A cast cap covers the belt case on a robot's elbow. Seal the joint. Coordinates are in mm from the reducer's axis.

- The case's outline is the tight loop round seven circles of 12 mm radius, centred at (-56, 14), (-30, -126), (82, -126), (96, -98), (66, 22), (30, 58) and (-40, 58).
- Its wall is 6 mm thick, with round bosses of 11.5 mm for eight M5 screws at (-60, 14), (-32, -129), (28, -130.5), (84, -129), (99, -97), (69, 24), (31, 62) and (-42, 61).
- The cap's rim is 11.5 mm wide and lies 0.8 mm above the case when screwed down; no metal stop sets this gap.
- IP65, with oil mist outside and a running belt inside, which nothing may touch.
- One per arm, 400 arms a year.

The case's wall is the narrower of the two faces, so the seal follows it: a band 6 mm wide along the outline, which keeps rubber out of the belt's room.

Such a band is too narrow to hold a 5.5 mm screw hole. At each screw the gasket therefore widens to the full 11.5 mm boss, which leaves 3 mm of rubber round the inner side of the hole. Towards the outside at least 4.7 mm remains.

The inner side doesn't seal as drawn. The cap's rim presses on at most 1.25 mm of the rubber there, and at (99, -97) on none, as the hole reaches 0.1 mm past the rim. Water that creeps under a bare screw head can run down its hole into the belt's room, and IP65 is missed. Before the cap is fitted, each of the eight screws must therefore get a bonded seal of 5.7 x 10 x 1 mm under its head, which closes the hole at its top. It fits the cap's 11 mm counterbore, and an M5 x 16 screw still has 9 mm of thread in the case. The model doesn't have these eight seals yet; it holds only the gasket.

I choose NBR for the oil mist, in 1 mm sheet. The 0.8 mm gap squeezes it by 20 %. The screws are tightened evenly until the gap measures that all round, and thread locker keeps them there. Cutting gives the odd outline and all eight holes in one flat piece, with no joints in the seal and no mould to pay for. The screws hold it in register during assembly.

CAD program (CadQuery, mm):

```python
"""Cap gasket."""

import cadquery as cq

GASKET = 1

BELT_CASE_Z = (60, 110)
BELT_CASE = [(-56, 14), (-30, -126), (82, -126), (96, -98), (66, 22), (30, 58), (-40, 58)]
BELT_CASE_R = 12
BELT_WALL, CAP_BOSS_D = 6, 11.5
CAP_SPOTS = [(-60, 14), (-32, -129), (28, -130.5), (84, -129), (99, -97), (69, 24), (31, 62), (-42, 61)]
CAP_HOLE_D = 5.5


face = cq.Workplane("XY", origin=(0, 0, BELT_CASE_Z[1]))

outer = face.polyline(BELT_CASE).close().offset2D(BELT_CASE_R).extrude(GASKET)
inner = face.polyline(BELT_CASE).close().offset2D(BELT_CASE_R - BELT_WALL).extrude(GASKET)
bosses = face.pushPoints(CAP_SPOTS).circle(CAP_BOSS_D / 2).extrude(GASKET)
holes = face.pushPoints(CAP_SPOTS).circle(CAP_HOLE_D / 2).extrude(GASKET)

# the cap's rim barely presses inside these holes; each screw needs a bonded seal under its head, which isn't drawn yet
result = outer.cut(inner).union(bosses).cut(holes)
```
